One carrier for the power and control units listed below, in a survey boat, 30 a year. It is lowered flat through a deck opening of 366 × 360 mm and screwed to two wooden girders, on rubber pads 18 mm across and 4 mm thick. Below the deck, foam floats stand 175 mm to port and to starboard of its centre, and 176 mm aft of it.

From its centre (x to port, y aft, mm), the 4.2 mm girder screws are at x ±121, y -152 and 158. Units, each with two M4 ears at the offset given:
- thruster drivers (±135, 68), y ±54
- contactor (130, -72), y ±30
- main fuse (62, -117), y ±39
- bus bar (5, -117), y ±42
- fuse block (-54, -107), y ±52
- charge diode (88, 48), y ±32
- autopilot (-125, -72), y ±49
- radio (0, 126), x ±57

A circuit board stands 7 mm above the carrier's top face on six M3 points, at x -60, 0, 60 and y -22, 38.

The units weigh 1.3 kg. Allow 20 W of heat from each thruster driver. The air is closed in and damp.

Heat decides the material. The two drivers shed 40 W into still air, so the carrier should be their heat sink. A flat aluminium plate of 340 × 340 mm has 0.23 m² on its two faces. At about 8 W/m²K it runs some 22 K above the air around it, which is to be tested.

At 340 mm square it passes the opening with 13 mm to spare on each side one way and 10 mm the other. Between the floats below, it has 5 mm on each side and 6 mm aft. The corners are rounded to 15 mm.

It is 5052 sheet, 3 mm thick, laser-cut and anodised, with no bends. The units can't be reached from below once it is in the boat, so their threads must stay in the plate: eighteen 5.4 mm holes take pressed-in M4 nuts, and six 4.2 mm holes take the board's standoffs. Four 4.5 mm holes clear the girder screws.

The model, in FreeCAD:

```python
"""Electronics tray. Also the heat sink of the thruster drivers"""

import FreeCAD as App
import Part
from FreeCAD import Vector

SIDES = (1, -1)
CLEAR = {3: 3.4, 4: 4.5, 5: 5.5, 6: 6.6, 8: 9, 12: 12.5, 16: 16.5, 20: 20.5}
CLINCH_HOLE = {4: 5.4, 6: 8.7}  # for self-clinching nuts
STRINGER_X = 121
TRAY_SCREWS_Y = (1090, 1400)


def ear_places(at, ears):
    return [(at[0] + s * ears[0], at[1] + s * ears[1]) for s in SIDES]


TRAY_T = 3
TRAY_Y = 1242
MODULES = {"Thruster driver": ([(s * 135, 1310) for s in SIDES], (45, 95, 26), (0, 54)),
           "Contactor": ([(130, 1170)], (46, 46, 60), (0, 30)),
           "Main fuse": ([(62, 1125)], (30, 64, 28), (0, 39)),
           "Bus bar": ([(5, 1125)], (30, 70, 22), (0, 42)),
           "Fuse block": ([(-54, 1135)], (60, 90, 34), (0, 52)),
           "Charge diode": ([(88, 1290)], (30, 50, 20), (0, 32)),
           "Autopilot": ([(-125, 1170)], (56, 84, 24), (0, 49)),
           "Radio": ([(0, 1368)], (100, 66, 30), (57, 0))}
BOARD_AT = (0, 1250)
BOARD_HOLES = (120, 60)


def tray_threads():
    return [(x, y - TRAY_Y) for places, _, ears in MODULES.values() for at in places for x, y in ear_places(at, ears)]


def board_posts():
    return [(BOARD_AT[0] + a * BOARD_HOLES[0] / 2, BOARD_AT[1] + b * BOARD_HOLES[1] / 2) for a in (1, 0, -1) for b in SIDES]


def holes(places, radius):
    return [Part.makeCylinder(radius, TRAY_T + 2, Vector(x, y, -1)) for x, y in places]


tray = Part.makeBox(340, 340, TRAY_T, Vector(-170, -170, 0))
tray = tray.makeFillet(15, [e for e in tray.Edges if e.BoundBox.ZLength > TRAY_T / 2])

cutters = holes(tray_threads(), CLINCH_HOLE[4] / 2)
cutters += holes([(x, y - TRAY_Y) for x, y in board_posts()], 2.1)
cutters += holes([(s * STRINGER_X, y - TRAY_Y) for s in SIDES for y in TRAY_SCREWS_Y], CLEAR[4] / 2)

result = tray.cut(Part.makeCompound(cutters))
Part.show(result)
```
